- Former and insulation for the coil that opens a hoist's motor brake; 3,000 a year.
- Coil: 2,300 turns of 0.335 mm copper wire at 99 V DC, wound straight onto this part.
- It sits in a ring-shaped room in a steel magnet: 65.2 mm inside diameter, 109 mm outside, 19.8 mm deep from the pole faces.
- A steel plate strikes the pole faces each time the brake opens, and must not touch coil or bobbin.
- The copper has to be kept from the steel core, from the room's floor and from that plate.
- Once the wound part is in place, epoxy is poured round it from the open side.
- The coil takes 78 W when cold, at 25% duty in air of 40 °C. We estimate 95 °C in the winding, still to be tested.

The part has to be thin, as every millimetre of plastic is taken from the copper, and it must insulate beside a warm winding. Flame-retardant nylon does this, and moulding gives the thin walls.

It is a tube with two flanges, 107 mm across and 19.4 mm high, so it ends 0.4 mm below the pole faces. The 1 mm left round the flanges lets the epoxy run down past them.

Tube and flanges are nominally 1.2 mm thick. Between them lies a winding room 17 mm high and 19 mm deep, up to a coil of 106 mm. Over a single coat of enamel the wire is about 0.37 mm thick. Laid in square rows it needs 2,300 × 0.37² = 315 mm² of the 323 mm², so the room is nearly full. The wire must have the single coat, as a double one of about 0.39 mm would need 350 mm², and it must be wound in neat layers, which gain a little room by nesting.

The room is formed by two slides that draw apart. The flanges therefore open by 0.6° toward those two sides, where they thin to 0.64 mm at the rim. The bore tapers from 65.8 to 65.4 mm, which frees the mould's core and still slips over the magnet's 65.2 mm.

The model, in CadQuery:

```python
"""Coil bobbin. It insulates the coil from the magnet's core and floor, and from the armature, the plate that strikes the pole faces.

z runs along the magnet's axis toward the armature. Its zero lies elsewhere in the hoist: the pole faces are at z = -225.1,
and the room's floor, on which the bobbin stands, is at z = -244.9.
"""

from math import radians, tan
import cadquery as cq

PIN_DRAFT = 0.6
SHIELD_FACE = -208
DISC_T = 8.8
ARMATURE_T = 7.8
BRAKE_GAP = 0.5
ARMATURE_BACK = SHIELD_FACE - DISC_T - ARMATURE_T
MAGNET = (-251.5, ARMATURE_BACK - BRAKE_GAP)
COIL_D = 106
COIL_BORE = 68
COIL_H = 17
BOBBIN_D = COIL_D + 1
BOBBIN_WALL = 1.2
BOBBIN_TOP = MAGNET[1] - 0.4
COIL_ROOM = (BOBBIN_D + 2, COIL_BORE - 2 * BOBBIN_WALL - 0.4, BOBBIN_TOP - COIL_H - 2 * BOBBIN_WALL)
COIL = (COIL_ROOM[2] + BOBBIN_WALL, BOBBIN_TOP - BOBBIN_WALL)


def turned(profile):
    """Revolves (radius, z) points about z."""
    return cq.Workplane("XZ").polyline(profile).close().revolve(360, (0, 0), (0, 1))


def bobbin_window():
    """The room between the bobbin's flanges, which open by their draft toward two sides."""
    (start, end), flare = COIL, BOBBIN_D * tan(radians(PIN_DRAFT))
    core = (
        cq.Workplane("XY", origin=(0, 0, start - flare))
        .circle(COIL_BORE / 2)
        .extrude(end - start + 2 * flare)
    )
    return (
        cq.Workplane("XZ")
        .polyline([
            (0, start),
            (BOBBIN_D, start - flare),
            (BOBBIN_D, end + flare),
            (0, end),
            (-BOBBIN_D, end + flare),
            (-BOBBIN_D, start - flare),
        ])
        .close()
        .extrude(BOBBIN_D, both=True)
        .cut(core)
    )


floor, bore = COIL_ROOM[2], COIL_BORE / 2 - BOBBIN_WALL
result = turned([
    (bore + 0.1, floor),
    (BOBBIN_D / 2, floor),
    (BOBBIN_D / 2, BOBBIN_TOP),
    (bore - 0.1, BOBBIN_TOP),
]).cut(bobbin_window())
```
